Two swivel castors hold up the tail of a 42 kg indoor robot, and this part carries both above the notches in the chassis where they swivel. It rests on three 19 mm pillars with M6 threads, in a row across the robot at the middle and 165 mm to each side; the castors' swivel axes lie on the same row, 82 mm to each side, and their 77 x 67 mm top plates bolt up against its underside with four M8 each on 61.5 x 51.5 mm, the longer pitch along the row. When the robot is about to tip backward each castor takes 206 N, its wheel touching the floor 30 mm off the swivel axis; there is 12 mm of height from the pillar tops to the ABS floor of the scanner's slot above, screw heads included, and 60 are needed a year.

A flat bridge does the job, laser-cut from 6.35 mm S235 plate and zinc plated. The thickness comes from the threads: it gives five turns of M8, so the castors screw in from below without nuts.

The strip is 352 x 40 mm and widens to 85.5 x 75.5 mm over each castor, which leaves 12 mm from every M8 centre to the edge. Three 6.6 mm holes take the pillar screws. These have button heads, 3.3 mm high: 6.35 + 3.3 = 9.65 mm, which leaves 2.35 mm under the slot's floor. The 6 mm head of a cap screw would touch it.

Strength is ample. Between two pillars 165 mm apart, 206 N near the middle gives 206 × 82 × 83 / 165 = 8.5 N m. Over the 75.5 mm width that is 17 MPa. The 30 mm castor offset adds a twist of about 6 N m, shared by the strip on both sides, which is also small for this section.

The model, in CadQuery:

```python
"""Rear carrier. A bridge over both castor wells, on three pillars."""

import cadquery as cq

CASTOR_X = 82
CASTOR_Y = 164
PLATE = 6.35
CLEAR = {3: 3.4, 4: 4.5, 5: 5.5, 6: 6.6, 8: 9}
CASTOR_HOLES = (61.5, 51.5)
PILLARS = [(x, CASTOR_Y) for x in (-165, 0, 165)]
CARRIER_W = 40
CARRIER_END = 11


def grid(width, depth, x=0, y=0):
    return [(x + a * width / 2, y + b * depth / 2) for a in (-1, 1) for b in (-1, 1)]


def pair(x, y=0):
    return [(-x, y), (x, y)]


CASTORS = pair(CASTOR_X, CASTOR_Y)

pads = (
    cq.Workplane("XY")
    .pushPoints(pair(CASTOR_X))
    .rect(CASTOR_HOLES[0] + 24, CASTOR_HOLES[1] + 24)
    .extrude(PLATE)
    .edges("|Z")
    .fillet(10)
)

bridge = (
    cq.Workplane("XY")
    .rect(2 * (PILLARS[-1][0] + CARRIER_END), CARRIER_W)
    .extrude(PLATE)
    .edges("|Z")
    .fillet(16)
    .union(pads)
    .faces(">Z")
    .workplane(origin=(0, 0, 0))
    .pushPoints([p for x, _ in CASTORS for p in grid(*CASTOR_HOLES, x)])
    .hole(8)
    .pushPoints([(x, 0) for x, _ in PILLARS])
    .hole(CLEAR[6])
)

result = bridge
```
